**End stop for a robot's forearm roll, fixed half**

The forearm turns ±170° on a reducer and must be caught at ±171.5°. A steel dog on the forearm does the striking; this part is what it strikes.

From the reducer's flange face and axis:
- eight M3 cap screws on a 64 mm circle hold the flange, and this part may share them;
- inside, the reducer's body is 54 mm across;
- the forearm turns round it with a recess of 38.75 mm radius, whose floor is 4.6 mm above the flange;
- the dog is 4.76 mm thick with flat, parallel sides. Its nose reaches in to 35.25 mm radius, from 0.5 to 4.1 mm above the flange. With the forearm at 0° the dog stands in line with one of the eight screws.

The drive can press with 23 N m, about 630 N at the dog. Allow 6 kN for shock. Grease and some damp. 600 a year.

There are 4.6 mm of height and 3.5 mm of radius to stop a forearm, so the contact is tiny and the steel has to be hard. I use a ring of 450 HB wear steel, 3.42 mm thick, laser cut with one tooth.

The tooth reaches 38.25 mm radius and overlaps the dog by 3 × 2.9 mm. At 6 kN that is about 690 MPa, which this steel bears. Each flank lies parallel to the dog's side at the moment of contact, so they meet flat on flat and not on an edge. That makes the tooth wider at its tip than at its root, where it is 5.5 mm.

The ring lies under all eight screws, so the blow is shared. Cap heads on top of the ring would hit the recess's floor. I sink them until 1 mm of steel is left underneath, and they clear the floor by 0.6 mm.

The coating is zinc flake, because electroplating can make steel this hard brittle.

The part in OpenSCAD (millimetres):

```openscad
// J4 stop plate. A ring under all eight screws of the J4 reducer, with a tooth for the forearm's dog.

$fn = 256;
eps = 0.1;

PLATE = 4.76;
HOLLOW_14_PCD = 64;
HOLLOW_14_SCREWS = 8;
HOLLOW_14_BODY = 54;
J4_STOP = 171.5;  // a dog in a corner of the roll face meets the tooth of the stop plate, flat on flat
J4_RECESS = 77.5;
DOG_NOSE = 35.25;
DOG_GAP = 0.5;

STOP_PLATE_T = 3.42;
STOP_SEAT = 1;
SEAT_D = 6;
SCREW_D = 3.2;
ROOT_R = 0.4;

// Places its children on a bolt circle, at even steps.
module circle_of(pcd, count) {
    for (k = [0 : count - 1])
        rotate(360 * k / count) translate([pcd / 2, 0]) children();
}

module tooth() {
    difference() {
        intersection() {
            circle(r = J4_RECESS / 2 - DOG_GAP);
            polygon([[0, 0], for (a = [J4_STOP - 180, 180 - J4_STOP]) J4_RECESS * [cos(a), sin(a)]]);
        }
        for (a = [J4_STOP, -J4_STOP])  // each flank lies along the dog's side
            rotate(a) square([2 * J4_RECESS, PLATE], center = true);
    }
}

module stop_blank() {
    difference() {
        // rounds the inner corners at the root of the tooth
        offset(r = -ROOT_R) offset(delta = ROOT_R) union() {
            tooth();
            circle(r = DOG_NOSE - DOG_GAP);
        }
        circle(r = HOLLOW_14_BODY / 2 + 0.2);
    }
}

difference() {
    linear_extrude(STOP_PLATE_T) stop_blank();

    circle_of(HOLLOW_14_PCD, HOLLOW_14_SCREWS) {
        // screw seats
        translate([0, 0, STOP_SEAT]) cylinder(d = SEAT_D, h = STOP_PLATE_T - STOP_SEAT + eps);
        // screw holes
        translate([0, 0, -eps]) cylinder(d = SCREW_D, h = STOP_PLATE_T + 2 * eps);
    }
}
```
